- What it is for: the bearing housing at each end of a manipulator's two lifting arms. Four per machine, 800 a year.
- Arm: an 80 × 80 × 5 mm steel tube, welded on square to the pivot axis and coped to suit.
- Tail plates: at the column end of the upper arm, the housing also passes through 90.3 mm holes in two 15 mm plates, 70 mm apart over their outer faces, and is welded to them. The lift cylinder pulls on these plates.
- Bearings: two sealed ball bearings, 35 × 72 × 23 mm, their inner rings held 70 mm apart by a sleeve. Datum: the arm's mid-plane, with the bearings symmetrical to it.
- The sleeve has a collar, 64.4 mm across, at its middle. The housing must centre it while the pin is put in.
- Fork: the housing swings between two plates 124 mm apart.
- Loads: up to 16 kN along the arm. When the load stands out sideways, about 10 kN also acts on each bearing, in opposite directions.
- The two bearings must be in line after welding.

This is a plain turned ring with a seat at each end, and the weld decides most of it. I turn it from S355 hollow bar, 90 mm outside and 120 mm long, which leaves 2 mm to each fork plate.

The bearings press into 71.98 mm seats, a 0.02 mm interference. Their shoulders are 70 mm apart, to match the sleeve, so inner and outer rings are held at the same spacing. Between them the bore is 65 mm. That makes shoulders 3.5 mm high and guides the 64.4 mm collar with 0.3 mm all round.

Over the seats 9 mm of wall remains, enough to weld a 5 mm tube to without the ring collapsing. The heat still pulls it, so the seats keep stock and are ground in line once the arm is welded. A 1 mm chamfer at each mouth starts the bearings straight.

The part in FreeCAD (millimetres):

```python
"""Pivot boss."""

import FreeCAD as App
import Part
from FreeCAD import Vector

RING_FIT = 0.02
PIVOT_BEARING_OUTSIDE = 72  # 4207-2RS
BOSS_D = 90
BOSS_LENGTH = 120
BOSS_BORE = 65
PIVOT_SLEEVE = 70  # between the two bearings of a pivot


def profile(*corners):
    """The half section of a turned piece through corners (diameter, z), or (diameter, z, chamfer)."""
    points, sharp = [], [Vector(corner[0] / 2, 0, corner[1]) for corner in corners]
    for k, (at, corner) in enumerate(zip(sharp, corners)):
        beside = (sharp[k - 1], sharp[(k + 1) % len(sharp)])
        points += [at + (other - at).normalize() * corner[2] for other in beside] if len(corner) > 2 else [at]
    return Part.Face(Part.makePolygon(points + [points[0]]))


end, seat, shoulder = BOSS_LENGTH / 2, PIVOT_BEARING_OUTSIDE - RING_FIT, PIVOT_SLEEVE / 2
section = profile((BOSS_D, -end, 1), (BOSS_D, end, 1), (seat, end, 1), (seat, shoulder), (BOSS_BORE, shoulder),
                  (BOSS_BORE, -shoulder), (seat, -shoulder), (seat, -end, 1))
boss = section.revolve(Vector(0, 0, 0), Vector(0, 0, 1), 360)

result = boss
Part.show(result)
```
